This piece lags the front wall of a chamber that runs near 180 °C, around the opening through which the operator reaches the bed. Taking the wall's left edge and the deck's top as zero, the wall is 395 mm high as far as 711.6 mm along, slopes down at 55° to 93 mm high at 923 mm, and runs on at that height to 1,139 mm. A sponge seal frames the opening, from 35 to 709 mm along and from 14 to 372 mm up; the wall's foot flange stands out 20 mm, with screw heads up to 6.75 mm. We need 300 a year.

I cut this from 20 mm ceramic fibre board, which takes the heat, bonds flat to the wall and ends flush with the 20 mm flange. A CNC router with dust extraction follows the sloped outline as easily as a straight one; a laser would melt the fibres to glass and not get through 20 mm.

The outside matches the wall, except that the foot starts 10 mm up, clear of the screw heads. The cut-out keeps 3 mm from the sponge seal at the sides and top, so the board never stops the seal from being squeezed. Below the seal only about 1 mm of board would remain, and that would crumble. So the cut-out is open at the bottom and the board straddles the opening.

The weak place is the upper right corner, where the cut-out comes near the slope. A square corner would leave 11 mm there. A 10 mm radius leaves 15 mm.

The part in build123d (millimetres):

```python
"""Front insulation, drawn where it sits in the machine: the wall's left edge is at x = -422, its front face at y = 124, and the deck's top at z = 1047."""

import math
from build123d import *

BED_Z = 1047
CHAMBER_X, CHAMBER_Y, CHAMBER_FOOT, CHAMBER_TOP, LINER = (-420, 715), (126, 694), 1049, 1440, 2
TUNNEL_X, TUNNEL_TOP, SLOPE = 500, 1138, 55
RISE = math.tan(math.radians(SLOPE))
RIDGE_X = TUNNEL_X - (CHAMBER_TOP - TUNNEL_TOP) / RISE
THROAT_X, THROAT_Z, LAGGING = (-380, 280), (1068, 1412), 20
ADD = Mode.ADD
CUT = Mode.SUBTRACT
EAST = (1, 0, 0)
REAR = (0, 1, 0)
UP = (0, 0, 1)
AXES = {"x": EAST, "y": REAR, "z": UP}


def across(axis, at):
    """The sketch plane square to an axis. Its coordinates are (y, z), (x, z) or (x, y)."""
    return {"x": Plane.YZ.offset(at), "y": Plane.XZ.offset(-at), "z": Plane.XY.offset(at)}[axis]


def outline(plane, points):
    """A sketch of a polygon; a third number rounds that corner."""
    corners = []
    for before, here, after in zip([points[-1], *points], points, [*points[1:], points[0]]):
        at = Vector(*here[:2])
        if len(here) < 3:
            corners.append([at])
            continue
        a, b = (Vector(*before[:2]) - at).normalized(), (Vector(*after[:2]) - at).normalized()
        half = math.acos(a.dot(b)) / 2
        leg = here[2] / math.tan(half)
        corners.append([at + a * leg, at + (a + b).normalized() * (here[2] / math.sin(half) - here[2]), at + b * leg])
    edges = [Edge.make_three_point_arc(*c) for c in corners if len(c) > 1]
    edges += [Edge.make_line(c[-1], n[0]) for c, n in zip(corners, [*corners[1:], corners[0]]) if (c[-1] - n[0]).length > 1e-6]
    return plane * Face(Wire(edges))


def prism(axis, start, end, points, mode=ADD):
    extrude(outline(across(axis, start), points), amount=end - start, dir=AXES[axis], mode=mode)


def rect(u0, u1, v0, v1, r=0):
    return [(u, v, r) if r else (u, v) for u, v in ((u0, v0), (u1, v0), (u1, v1), (u0, v1))]


def wider(span, by):
    return span[0] - by, span[1] + by


def beside(path, by):
    """A line of corners moved to its left."""
    ways = [(Vector(*b[:2]) - Vector(*a[:2])).normalized() for a, b in zip(path, path[1:])]
    sides = [Vector(-w.Y, w.X) for w in ways]
    moved = [Vector(*at[:2]) + (a + b) * (by / (1 + a.dot(b))) for at, a, b in zip(path, [sides[0], *sides], [*sides, sides[-1]])]
    return [(m.X, m.Y) for m in moved]


CHAMBER_LINE = [(CHAMBER_X[0], CHAMBER_FOOT), (CHAMBER_X[0], CHAMBER_TOP), (RIDGE_X, CHAMBER_TOP), (TUNNEL_X, TUNNEL_TOP), (CHAMBER_X[1], TUNNEL_TOP), (CHAMBER_X[1], CHAMBER_FOOT)]
CHAMBER_SKIN = beside(CHAMBER_LINE, LINER)


def chamber_outline(low):
    return [(CHAMBER_SKIN[0][0], low), *CHAMBER_SKIN[1:-1], (CHAMBER_SKIN[-1][0], low)]


with BuildPart() as p:
    wall = CHAMBER_Y[0] - LINER
    prism("y", wall - LAGGING, wall, chamber_outline(CHAMBER_FOOT + 8))
    prism("y", wall - LAGGING, wall, rect(*wider(THROAT_X, 10), BED_Z - 10, THROAT_Z[1] + 10, 10), CUT)

result = p.part
```
